Driven leg of a clockwork frog that swims on its back, kicking sideways. It also drives the other leg. Origin on its hip axis at the body's seam; x toward the head, y toward the other leg, z up; millimetres.

- Hip pin 3.6 across at z −2.4, tapering to 3.4 at the top; room for the hub from z −2.4 to 7.8.
- Crank pin 2.8 across, circling (8, 8) at radius 3.2, z 5.1 to 7.8.
- Other leg's pin 3.0 across, on an 8 mm arm about (0, 16), z 5.1 to 7.8. Crank and arm fill the space below z 5.1.
- The leg leaves through an opening 4.6 high, centred on the seam. Its end stops suit a neck 10 wide at 12.8 from the hip, swinging 33°.
- Pushed by hand, the leg must reach a stop before it loads the crank.
- Toes within 50 of the hip.
- 70 N pull; 10 N sideways on both feet.
- 300,000 a year, in soapy water.

Foot, thigh, hub and lever are moulded as one ABS piece, so no joint can come apart in a child's hand.

The lever is 2 mm thick at z 5.5 to 7.5, 0.4 above the crank and the other leg's arm. Its crank slot is 3.2 mm wide. The 0.4 mm of play lets a leg that is pushed on at the end of its stroke reach its stop first. Pushed back from there, it bears on a crank at dead centre, which can't turn away. If closed legs are pushed apart with 10 N on both feet, the slot's outer rail takes about 80 N, 3.2 mm from its root. The wall round the slot's far end is only 1.5 mm thick and gives way with it, so the rail must hold as a cantilever. At 1.7 mm wide it would bend at up to 270 MPa, and ABS bears about 40. So it is 4.7 mm wide at its root, which brings it to about 35 MPa, and tapers toward the lever's tip. The closed lever needs 3 mm more room on that side, and the designer of the foam float beside it is asked to cut the foam back by as much. The slot for the other leg's pin is also 3.2 mm, only 0.2 over the pin, to keep the legs in step. 

The hub is 9.9 mm high, so the leg hardly tilts on its pin, and has 0.3 mm of end play. A tongue 3.6 mm thick passes the opening with 0.5 mm above and below, and a ramp braces it up to the lever.

The flipper stands on edge, 24.4 long and 11.4 high, to push water sideways. The thigh is hollowed from the back to avoid a thick lump of plastic.

The part in CadQuery (millimetres):

```python
"""Right leg. Its lever has two arms: one with a slot for the crank pin, one with a slot for the left leg's pin."""

import cadquery as cq
from math import acos, asin, atan2, cos, degrees, hypot, pi, radians, sin, sqrt, tan

DRAFT = 1
CORE_DRAFT = 0.6
GROOVE_W, GROOVE_DEPTH = 0.4, 0.3
CRANK_AT = (-2, 0)
PLAY = 0.2
LEAD_IN, LEAD_IN_ANGLE = 0.35, 30  # at the mouth of a bore
CRANK_R = 3.2
CRANK_PIN_D = 2.8
HIP_AT, HIP_PIN_D, HUB_D, HUB_Z, HUB_H = (-10, 8), 3.6, 6.4, -2.4, 9.9
PAST_MID = 4  # the legs stand this far inward of mid-stroke
THIGH = (((-12.6, 2.9), (-5.5, 12.4), 4.6), ((-13.8, 3.8), (-8.3, 13.8), 4.6), ((-15.1, 4.5), (-11.2, 15), 4.6),
         ((-17.6, 5.4), (-17.5, 16.8), 4.6), ((-20.1, 5), (-23.3, 14.7), 4.1), ((-21.9, 3.4), (-26.5, 9), 3.1),
         ((-23.1, 1.6), (-27.3, 5.5), 2.6), ((-24.1, -0.5), (-27.8, 2.4), 2.1))  # inner edge, outer edge, half height
THIGH_CORE = (((-12.7, 5.5), (-7.9, 11.7), 3.1), ((-14.7, 6.4), (-12.1, 13.3), 3.1), ((-17.6, 7.3), (-17.5, 15), 3),
              ((-20.6, 6.8), (-22.6, 13), 2.6), ((-22.9, 4.8), (-25.2, 8), 1.7), ((-24.1, 2.7), (-25.6, 4.5), 1))
THIGH_SPOTS = (((-15.6, 10.4), (-14.8, 8.6), (-13.1, 8.1), (-11.3, 9.5), (-12.1, 11.7), (-14.3, 12.5)),
               ((-20.2, 11), (-19.6, 9.6), (-18.3, 9.5), (-17.6, 10.6), (-18.3, 12), (-19.6, 12.4)))
HEEL_AT, FOOT_TURN, FOOT_FULLNESS = (-22.4, -1.5), 153.5, 2.6
FOOT = ((0, 0.5, 1), (0.6, 0.9, 2), (2, 1.2, 2.8), (5, 1.4, 3.7), (9.5, 1.5, 4.6), (14, 1.6, 5.5), (18, 1.6, 5.7),
        (21, 1.5, 5), (23, 1.2, 3.7), (24, 0.9, 2.3), (24.4, 0.5, 1.1))  # from the heel, half thickness, half height
ANKLE_AT, ANKLE_RADII = (4.2, -0.8, 0), (3.4, 1.3, 2.9)
FURROW_AT, FURROW_RADII, FURROW_FAN = (16, -2, 1.6), (7.8, 1, 1.5), 3
TONGUE_TURN, TONGUE_T, TONGUE = 141, 3.6, ((0, 2.9), (4.4, 2.9), (10, 4.6), (12.8, 4.8), (12.8, -5.2), (10, -5.2), (4.4, -2.9), (0, -2.9))  # direction, thickness and outline in plan
RAMP_FROM = 2.6
RAMP_TO = 4.4
RAMP_T = 1.9
LEVER_T = 2
LEVER_R = 3.6
SHOULDER_ALONG, SHOULDER_OUT = 6.5, 2.9  # from the hip along the crank slot, and out from it: makes the outer rail 4.7 wide at its root
SLOT_OVERRUN = 0.5
CRANK_SLOT_PLAY = 0.4  # so that a leg pushed by hand reaches its stop before it loads the crank
LINK_PIN_D = 3
LINK_END_R = 2.4
LINK_EYE_R = 3.3


def polar(r, angle, about=(0, 0)):
    return about[0] + r * cos(radians(angle)), about[1] + r * sin(radians(angle))


def bearing(a, b):
    return degrees(atan2(b[1] - a[1], b[0] - a[0]))


def apart(a, b):
    return hypot(b[0] - a[0], b[1] - a[1])


def other_side(p):
    return p[0], -p[1]


def hip_pin_d(z):
    return HIP_PIN_D - 2 * (z - HUB_Z) * tan(radians(CORE_DRAFT))


def ray_to_circle(start, angle, centre, r):
    """How far a ray runs until it first meets a circle."""
    d, off = apart(start, centre), radians(angle - bearing(start, centre))
    return d * cos(off) - sqrt(r ** 2 - (d * sin(off)) ** 2)


HUB_TOP = HUB_Z + HUB_H
LEVER_Z = HUB_TOP - LEVER_T
LEFT_HIP, RIGHT_HIP = HIP_AT, other_side(HIP_AT)
CRANK_REACH = apart(RIGHT_HIP, CRANK_AT)
HALF_SWING = degrees(asin(CRANK_R / CRANK_REACH))
CRANK_SLOT_TURN = bearing(RIGHT_HIP, CRANK_AT) - PAST_MID
LINK_R, LINK_SLOT_TURN = HIP_AT[1], 90 - PAST_MID
LINK_PIN_ENDS = [polar(ray_to_circle(RIGHT_HIP, turn, LEFT_HIP, LINK_R), turn, RIGHT_HIP)
                 for turn in (90 + HALF_SWING, 90 - HALF_SWING)]
LEAD_IN_W = LEAD_IN * tan(radians(LEAD_IN_ANGLE))
FAR = 30  # past any skin


def peg(d, z0, z1, draft):
    """A round pin or hole, d across at z0, that widens toward z1 by its draft."""
    length = abs(z1 - z0)
    end = d / 2 + length * tan(radians(draft))
    return cq.Workplane(obj=cq.Solid.makeCone(d / 2, end, length, cq.Vector(0, 0, z0), cq.Vector(0, 0, z1 - z0)))


def bore(d, z0, z1, draft):
    """A hole from z0 up to z1, with a lead-in at z0."""
    length = z1 - z0
    end = d / 2 + length * tan(radians(draft))
    return (cq.Workplane("XZ", origin=(0, 0, z0))
            .polyline([(0, 0), (d / 2 + LEAD_IN_W, 0), (d / 2, LEAD_IN), (end, length), (0, length)]).close()
            .revolve(360, (0, 0, 0), (0, 1, 0)))


def ellipsoid(radii):
    rx, ry, rz = radii
    ball = cq.Workplane("XY").sphere(1).rotate((0, 0, 0), (0, 1, 0), 90).val()
    return cq.Workplane(obj=ball.transformGeometry(cq.Matrix([[rx, 0, 0, 0], [0, ry, 0, 0], [0, 0, rz, 0]])))


def belt(*circles):
    """The outline drawn taut round circles (centre, radius), listed anticlockwise, at the lever's level."""
    pairs = list(zip(circles, (*circles[1:], circles[0])))
    normals = [bearing(a, b) - degrees(acos((ra - rb) / apart(a, b))) for (a, ra), (b, rb) in pairs]
    first, first_r = circles[0]
    outline = cq.Workplane("XY", origin=(0, 0, LEVER_Z)).moveTo(*polar(first_r, normals[-1], first))
    for ((a, ra), (b, rb)), leave, arrive in zip(pairs, normals, (normals[-1], *normals)):
        middle = arrive + (leave - arrive) % 360 / 2
        outline = (outline.threePointArc(polar(ra, middle, a), polar(ra, leave, a))
                   .lineTo(*polar(rb, leave, b)))
    return outline.close()


def spot_ring(points):
    """The outline groove of one spot."""
    middle = sum(x for x, y in points) / len(points), sum(y for x, y in points) / len(points)
    ring = cq.Workplane("XY")
    for grow in (GROOVE_W / 2, -GROOVE_W / 2):
        ring = ring.spline([polar(apart(middle, p) + grow, bearing(middle, p), middle) for p in points],
                           periodic=True).wire()
    return ring


def sunk_in(body, outline, floor):
    """The body with a recess of that outline, cut from above down to the surface of the solid floor."""
    return body.cut(outline.extrude(FAR).cut(floor))


def across(inner, outer, lean=0):
    """The upright plane through a limb's two edges; its x points down."""
    a, b = cq.Vector(*inner), cq.Vector(*outer)
    return cq.Plane((a + b) * 0.5, (0, 0, -1), (b - a).cross(cq.Vector(0, 0, 1))).rotated((0, lean, 0))


def oval(plane, a, b, fullness=2):
    """A section 2a long in x and 2b in y; a fullness of 2 is an ellipse."""
    turns = [2 * pi * k / 16 for k in range(16)]
    reach = [(abs(cos(t)) ** fullness + abs(sin(t)) ** fullness) ** (-1 / fullness) for t in turns]
    points = [(a * r * cos(t), b * r * sin(t)) for t, r in zip(turns, reach)]
    return cq.Workplane(plane).spline(points, periodic=True, parameters=list(range(17))).wire().val()


def thigh():
    sections = [oval(across(inner, outer), high, apart(inner, outer) / 2) for inner, outer, high in THIGH]
    root = across(*THIGH[0][:2])
    slope = FAR * tan(radians(2 * DRAFT))
    beyond = (cq.Workplane(cq.Plane(root.origin, root.zDir, root.yDir))  # draft on the root's face
              .polyline([(-0.05, 0), (-slope, -FAR), (FAR, -FAR), (FAR, FAR), (-slope, FAR)]).close()
              .extrude(FAR, both=True))
    return cq.Workplane(obj=cq.Solid.makeLoft(sections)).cut(beyond)


def thigh_core():
    """The hollow in the thigh, open to the back."""
    sections = []
    for k, (inner, outer, high) in enumerate(THIGH_CORE):
        lean = DRAFT * (2 * k / (len(THIGH_CORE) - 1) - 1)
        half, deep = apart(inner, outer) / 2, THIGH[0][2] + 1
        flare = deep * tan(radians(2 * DRAFT))
        section = (cq.Workplane("XY")
                   .moveTo(0, half).lineTo(deep, half + flare).lineTo(deep, -half - flare).lineTo(0, -half)
                   .spline([(-0.75 * high, -0.64 * half), (-high, 0), (-0.75 * high, 0.64 * half), (0, half)],
                           tangents=[(-deep, flare), (deep, flare)], includeCurrent=True)
                   .wire().val())
        sections.append(section.moved(cq.Location(across(inner, outer, lean))))
    return cq.Workplane(obj=cq.Solid.makeLoft(sections))


def flipper():
    sections = [oval(across((along, -thick), (along, thick)), high, thick, FOOT_FULLNESS) for along, thick, high in FOOT]
    furrow = ellipsoid(FURROW_RADII).rotate((0, 0, 0), (0, 1, 0), -FURROW_FAN).translate(FURROW_AT)
    return (cq.Workplane(obj=cq.Solid.makeLoft(sections))
            .union(ellipsoid(ANKLE_RADII).translate(ANKLE_AT))
            .cut(furrow)
            .cut(furrow.mirror("XY"))
            .rotate((0, 0, 0), (0, 0, 1), FOOT_TURN)
            .translate((*HEEL_AT, 0)))


def leg_body(level):
    """The left leg with its hub; the tongue runs straight into the hub, and a ramp braces it up to the lever's level."""
    top, half = level + 0.7 * LEVER_T, TONGUE_T / 2
    tongue = (cq.Workplane("XZ")
              .polyline([(0, -half), (FAR, -half), (FAR, half), (RAMP_TO + RAMP_T / 2, half),
                         (RAMP_FROM + RAMP_T / 2, top), (0, top)]).close()
              .extrude(FAR, both=True)
              .intersect(cq.Workplane("XY").polyline(TONGUE).close().extrude(FAR, both=True)))
    body = thigh()
    floor = body.translate((0, 0, -GROOVE_DEPTH))
    for spot in THIGH_SPOTS:
        body = sunk_in(body, spot_ring(spot), floor)
    body = (body.union(flipper())
            .union(tongue.rotate((0, 0, 0), (0, 0, 1), TONGUE_TURN))
            .cut(thigh_core()))
    for end in (HUB_Z, HUB_TOP):
        body = body.union(peg(HUB_D, level + LEVER_T / 2, end, -DRAFT))
    return body


def slot(width, r0, r1, turn):
    return belt(*((polar(r, turn), width / 2) for r in (r0 - SLOT_OVERRUN, r1 + SLOT_OVERRUN)))


link_far = apart(RIGHT_HIP, LINK_PIN_ENDS[0])
root = ((0, 0), HUB_D / 2 - 0.2)
shoulder = polar(SHOULDER_OUT, CRANK_SLOT_TURN - 90, polar(SHOULDER_ALONG, CRANK_SLOT_TURN))
crank_arm = belt(root, (shoulder, LEVER_R), (polar(CRANK_REACH + CRANK_R, CRANK_SLOT_TURN), LEVER_R))  # the shoulder bears closed legs being pushed apart
link_arm = belt(root, (polar(link_far, CRANK_SLOT_TURN), LINK_END_R), (polar(link_far, LINK_SLOT_TURN), LINK_EYE_R))  # webbed to the first
crank_slot = slot(CRANK_PIN_D + CRANK_SLOT_PLAY, CRANK_REACH - CRANK_R, CRANK_REACH + CRANK_R, CRANK_SLOT_TURN)
link_slot = slot(LINK_PIN_D + PLAY, LINK_R, link_far, LINK_SLOT_TURN)
lever = (crank_arm.extrude(LEVER_T)
         .union(link_arm.extrude(LEVER_T))
         .cut(crank_slot.extrude(LEVER_T))
         .cut(link_slot.extrude(LEVER_T)))

waist = LEVER_Z + LEVER_T / 2
result = (leg_body(LEVER_Z).mirror("XZ")
          .union(lever)
          .cut(bore(hip_pin_d(HUB_Z) + PLAY, HUB_Z, waist, -CORE_DRAFT))
          .cut(peg(hip_pin_d(waist) + PLAY, waist, HUB_TOP, CORE_DRAFT)))
```
